On each drive axle of an aquarium cleaner, two wheels sit some way below the frame. A part between frame and wheels has to keep that distance while turning with the axle. Depths are from the frame's underside.
- The axle is 5 mm thick with a flat 0.5 mm deep. The flat begins at a shoulder 0.2 mm down.
- A fixed beam, whose end is 8 mm from the axle's middle, reaches 6.4 mm down. The wheels are 30 mm across and turn under it.
- The two wheels are 4.4 mm thick each. A clip on the axle ends the stack at 16.8 mm.
- This part and both wheels may each come out 0.25 mm too long, and the clip must still go on.
- It is pushed on from below and comes off again for service. Two a year.

The length follows from the stack. Between shoulder and clip there are 16.6 mm, and the wheels take 8.8. Three pieces that may each grow by 0.25 mm need at least 0.75 mm in hand. A length of 7 mm leaves 0.8, and it puts the upper wheel 0.8 mm under the fixed beam.

Nothing but position is asked of it, so PA12 printed from powder will do. The bore is D-shaped, 4.95 mm on a 5 mm axle: a light press that turns with the shaft and can still be pulled off. Printing from powder may miss that bore by 0.2 mm, so each bush is tried on its axle: a tight one is scraped out until it pushes on by hand, and a loose one is still turned by the flat and kept in the stack by shoulder and clip. Its mouths are chamfered by 0.3 mm to start it on the axle.

Outside it is 7.5 mm at both rims, well inside the 8 mm radius that the beam leaves. Between the rims, each 1.5 mm high, is a waist of 6.7 mm with eight ribs.

The part in CadQuery (millimetres):

```python
"""Bush. It stands on z = 0, the end that meets the upper wheel; its top, at z = 7, lies 0.2 mm below the frame's underside."""

import math
import cadquery as cq

GRID = 8  # pitch, width and height of the kit beams
EDGE = 0.3  # lead-in and edge chamfer of the printed pieces
FLOAT = 0.2  # end play of what turns
PRESS = 0.05  # interference on the diameter
AXLE_D = 5
AXLE_FLAT = 0.5  # depth of the flats
HUB_D = 7.5
HUB_H = GRID - FLOAT
HUB_ROOM = 0.8  # over a front axle's E-clip, for three sintered hubs that may each be 0.25 too long
BUSH_H = HUB_H - HUB_ROOM
BUSH_WAIST = 6.7
BUSH_RIM = 1.5
BUSH_RIBS = 8
BUSH_RIB_W = 1


def d_bore():
    """The bore that is pressed on an axle, with its flat towards +y."""
    r = (AXLE_D - PRESS) / 2
    flat = r - AXLE_FLAT
    x = math.sqrt(r**2 - flat**2)
    return cq.Workplane("XY").moveTo(-x, flat).threePointArc((0, -r), (x, flat)).close()


# ribbed waist
waist_h = BUSH_H - 2 * BUSH_RIM
ribs = (
    cq.Workplane("XY", origin=(0, 0, BUSH_RIM))
    .polarArray(HUB_D / 2, 0, 360, BUSH_RIBS)
    .rect(HUB_D / 2, BUSH_RIB_W)
    .extrude(waist_h)
)
waist = (
    cq.Workplane("XY", origin=(0, 0, BUSH_RIM))
    .circle(HUB_D)
    .circle(BUSH_WAIST / 2)
    .extrude(waist_h)
    .cut(ribs)
)

bore_mouths = cq.selectors.BoxSelector(
    (-BUSH_WAIST / 2, -BUSH_WAIST / 2, -1),
    (BUSH_WAIST / 2, BUSH_WAIST / 2, BUSH_H + 1),
    boundingbox=True,
)

bush = (
    cq.Workplane("XY")
    .circle(HUB_D / 2)
    .extrude(BUSH_H)
    .cut(waist)
    .cut(d_bore().extrude(BUSH_H))
    .faces("<Z or >Z")
    .edges(bore_mouths)
    .chamfer(EDGE)
)

result = bush
```
